A capacitor lies on its side in a ducted power supply, and cooling air slips through under it instead of passing the heat sink next to it. Design a piece that blocks this way and also locates a flat lead sleeve.

Datum: the floor, straight below the can's axis. The can is 22 mm in diameter and 40 mm long; its axis runs along the airflow, 20 mm up. To the right, the wall's insulating film is 11.75 mm away; it ends 6.55 mm above the floor, and below it the bare wall is 12.95 mm away. To the left, the heat sink's fins end 11.5 mm away and must stay open to the air. The sleeve runs along the floor under the can: 8.8 mm wide, 2.2 mm high, centred 1.1 mm to the right, its underside 0.3 mm up.

Nothing may scratch the can's jacket or the sleeve. The surroundings are live at 400 V, so the piece must insulate and must not feed a flame. 60,000 are needed a year.

Foam insulates, does not scratch and takes up the tolerances between can and floor. I use a flame-retardant grade, cut from sheet on a steel-rule die and stuck to the can.

The block is 21.25 mm wide. It reaches the film on the right and stops 2 mm short of the fins on the left, so air that meets it turns toward them. Below the film's edge a slit 1.2 mm wide and 6.55 mm high stays open along the wall: 8 mm², against some 200 mm² that the foam shuts, so I leave it. It is 6 mm thick along the flow, enough for a barrier, and covers little of the 40 mm can.

Its top has a hollow of 11 mm radius that fits the can and rises 2.5 mm up its sides, which centres the piece for sticking. The underside is 0.3 mm lower than the floor, so it is squeezed when the case closes. A notch 8.8 mm wide, open below, holds the sleeve in place. Between notch and can 6.5 mm of foam remains.

CAD program (FreeCAD, mm):

```python
"""Saddle. Foam between the bulk capacitor and the floor: it holds the sleeve and turns the air into the sink's fins.

x runs to the right, y up and z against the air. The floor below the can's axis lies at x = 13.5, y = 2.45.
"""

import FreeCAD as App
import Part
from FreeCAD import Vector

WIDTH = 54.5
HEIGHT = 40.25
T = 0.8
SIDE = WIDTH / 2
INNER = SIDE - T
STEP = 1.25
STANDOFF = 5.2
BAFFLE_GRIP = 0.3
PCB = 1.6
BOARD_Z = HEIGHT - STANDOFF
PARTS_Z = BOARD_Z - PCB
LINER_T = 0.4
FLOOR_Z = STEP + T + LINER_T
MAIN_HEIGHT = 28.5
BULK_D = 22
SADDLE_Y, SADDLE_TOP, SADDLE_T = 4, 14, 6
SLEEVE_Y = 14.6
SLEEVE = (8.8, 2.2)
SLEEVE_Z = PARTS_Z - MAIN_HEIGHT - SLEEVE[1] / 2
SEATS = {                                       # the can: leads, place along the case, place across it (x here), angle
    "C1": ("bulk", 141.5, 13.5, 0),
}

bulk = Part.makeCylinder(BULK_D / 2, SADDLE_T, Vector(SEATS["C1"][2], PARTS_Z - BULK_D / 2, 0))

sleeve = Part.makeBox(
    SLEEVE[0], 2 * SLEEVE[1], SADDLE_T,
    Vector(SLEEVE_Y - SLEEVE[0] / 2, SLEEVE_Z - 1.5 * SLEEVE[1], 0),
)
sleeve = sleeve.makeFillet(1, [e for e in sleeve.Edges if e.BoundBox.ZLength > SADDLE_T / 2])

saddle = Part.makeBox(
    INNER - T - LINER_T - SADDLE_Y, SADDLE_TOP - FLOOR_Z + BAFFLE_GRIP, SADDLE_T,
    Vector(SADDLE_Y, FLOOR_Z - BAFFLE_GRIP, 0),
)
saddle = saddle.cut(bulk).cut(sleeve)

result = saddle
Part.show(result)
```
